- Outer skin of the longest fingertip on a touch-sensing hand. It carries the cells' transistors and seals the layers beneath.
- Datum: the end hinge, axis z; x toward the tip at x = 30, y to the palm side.
- It sticks to a foam frame on a cone, 14.15 mm across at x = 0 and 12.35 mm at x = 30. The frame is open along the -z side.
- The hinge bends 70° toward y, and the neighbouring sleeve does the same on its side.
- In the opening, at x = 15, is a socket with 21 contacts at 0.3 mm. Its slot is 1.8 mm deep and takes the middle of the film's thickness 5.725 mm from the finger's axis; its mouth is at y = 2.3 and faces +y. The slot grips 0.2 mm; a separate stiffener, 0.075 mm thick and stuck behind the film's contacts, makes up that thickness.
- The film comes finished, 0.125 mm thick, and doesn't stretch. Cells may be rolled to 5 mm radius, bare tracks tighter.
- It must come off for repair.
- Ten a year.

The film is PET and arrives with its transistors on it, so the shop only cuts and shapes it: laser first, then rolled warm round a smooth form.

It goes 378° round. The last 18°, about 2 mm, lap over its own beginning and close the side opening, where peelable tape can seal it. Over the 45° before the lap it rises 0.15 mm, so it clears the layer below without a step. The cells' inside radius is smallest at the tip, where this rise levels out: about 5.1 mm, just over the 5 mm that they may be rolled to.

A tail 6.6 mm wide, for 21 contacts at 0.3 mm, leaves the first edge midway along. It turns inward at 1.5 mm radius, which only tracks have to bear, and runs flat into the socket.

Lengthwise the film covers x = 0.4 to the tip. On the palm side it is cut at 35°, half the bend, and stays 0.4 mm off the halving plane. It begins there at about x = 5.4, and the closed joint keeps 0.8 mm between sleeves.

CAD program (CadQuery, mm):

```python
"""Long tip film."""

import math
import cadquery as cq


class Sheet:
    def __init__(self, thickness, top):
        self.thickness, self.top = thickness, top


FILM = Sheet(0.125, 0.825)  # the transistor film
SKIN = FILM.top
SLEEVE_GAP = 0.4  # from a sleeve's edge to the hinge's axis
SLEEVE_TURN = 378
SEAM_LIFT, SEAM_RAMP = 0.15, 45  # a lap rises so far over so many degrees
TAIL_W, TAIL_IN, TAIL_BEND_R = 6.6, 1.7, 1.5  # 21 contacts at 0.3, the socket's standard; only tracks pass the bend
CHANNEL_DEPTH = 1.6
TAIL_SOCKET_MOUTH = 2.3
TAIL_SLOT_H = 1.4
LITTLE_SIDE = -90


class Segment:
    """Length from hinge to tip, diameters over the skin, the hinge's full bend, and its sleeve's seam."""

    def __init__(self, length, root_d, end_d, bend, seam=LITTLE_SIDE):
        self.length, self.root_d, self.end_d = length, root_d, end_d
        self.bend, self.seam = bend, seam


LONG_TIP = Segment(30, 14.4, 12.6, 70)


def toward(degrees):
    """The way out from the x axis, counted from the palm side toward the thumb, in a section's plane."""
    return cq.Vector(math.cos(math.radians(degrees)), math.sin(math.radians(degrees)))


def mitre(x, bend, side, gap):
    """The plane that halves a hinge's full bend, moved gap into the piece after it (side 1) or before it (-1), and facing that piece."""
    half = math.radians(bend / 2)
    plane = cq.Plane(origin=(x, 0, 0), xDir=(0, 0, 1), normal=(side * math.cos(half), -math.sin(half), 0))
    return cq.Workplane(plane).workplane(offset=gap)


def wood_r(size, x):
    return (size.root_d + (size.end_d - size.root_d) * x / size.length) / 2 - SKIN


def channel_floor(size, x):
    return wood_r(size, x) - CHANNEL_DEPTH


def sleeve_span(size):
    """The film runs from hinge to tip."""
    return SLEEVE_GAP, size.length


def past_seam(size, degrees):
    """The turn that lies so far past a sleeve's seam, first toward the palm side."""
    return size.seam - math.copysign(1, size.seam) * degrees


def lap_lift(degrees):
    """How far a film has risen for its lap, so many degrees from its first edge."""
    share = min(max((degrees - 360) / SEAM_RAMP + 1, 0), 1)
    return SEAM_LIFT * share**2 * (3 - 2 * share)


def film_r(size, x):
    """The inside of a sleeve's film."""
    return wood_r(size, x) + SKIN - FILM.thickness


def tail_turn(size):
    """So many degrees past the seam the film begins; from there its tail bends in, level with the socket's slot."""
    x = size.length / 2
    return math.degrees(math.acos((channel_floor(size, x) + TAIL_SLOT_H - FILM.thickness / 2 - TAIL_BEND_R) / (film_r(size, x) - TAIL_BEND_R)))


def on_film(size, x, degrees, depth):
    """A point of a sleeve's film, so many degrees from its first edge and so far out from its inner face."""
    return toward(past_seam(size, tail_turn(size) + degrees)) * (film_r(size, x) + lap_lift(degrees) + depth)


def on_tail(size, x, share, depth):
    """A point at that share of the tail's bend."""
    return on_film(size, x, 0, -TAIL_BEND_R) + toward(past_seam(size, tail_turn(size) * (1 - share))) * (TAIL_BEND_R + depth)


def tail_end(size, x, depth):
    return cq.Vector(TAIL_SOCKET_MOUTH - TAIL_IN, on_tail(size, x, 1, depth).y)


def film_section(size, x):
    """Once round the segment, up the ramp, and over its own first end."""
    ramp = 360 - SEAM_RAMP
    inner, outer = 0, FILM.thickness
    start = on_film(size, x, 0, inner)
    lap_end = on_film(size, x, SLEEVE_TURN, outer)
    return (
        cq.Workplane("YZ", origin=(x, 0, 0))
        .moveTo(start.x, start.y)
        .threePointArc(on_film(size, x, ramp / 2, inner), on_film(size, x, ramp, inner))
        .spline([on_film(size, x, degrees, inner) for degrees in stations(ramp, SLEEVE_TURN, 12)[1:]], includeCurrent=True)
        .lineTo(lap_end.x, lap_end.y)
        .spline([on_film(size, x, degrees, outer) for degrees in stations(SLEEVE_TURN, ramp, 12)[1:]], includeCurrent=True)
        .threePointArc(on_film(size, x, ramp / 2, outer), on_film(size, x, 0, outer))
        .close()
        .val()
    )


def tail_section(size, x):
    inner, outer = 0, FILM.thickness
    start = on_tail(size, x, 0, inner)
    inner_end, outer_end = tail_end(size, x, inner), tail_end(size, x, outer)
    outer_bend = on_tail(size, x, 1, outer)
    return (
        cq.Workplane("YZ", origin=(x, 0, 0))
        .moveTo(start.x, start.y)
        .threePointArc(on_tail(size, x, 0.5, inner), on_tail(size, x, 1, inner))
        .lineTo(inner_end.x, inner_end.y)
        .lineTo(outer_end.x, outer_end.y)
        .lineTo(outer_bend.x, outer_bend.y)
        .threePointArc(on_tail(size, x, 0.5, outer), on_tail(size, x, 0, outer))
        .close()
        .val()
    )


def tail_span(size):
    return (size.length - TAIL_W) / 2, (size.length + TAIL_W) / 2


def stations(start, end, count=6):
    return [start + (end - start) * k / count for k in range(count + 1)]


size = LONG_TIP

sections, tail = [film_section(size, x) for x in sleeve_span(size)], [tail_section(size, x) for x in tail_span(size)]

# A sleeve is cut back on the palm side, so that the hinges close
palm_side = mitre(0, size.bend, 1, SLEEVE_GAP).rect(2 * size.root_d, 2 * size.root_d).extrude(-size.root_d)

result = (
    cq.Workplane(obj=cq.Solid.makeLoft(sections, True))
    .cut(palm_side)
    .union(cq.Workplane(obj=cq.Solid.makeLoft(tail, True)))
)
```
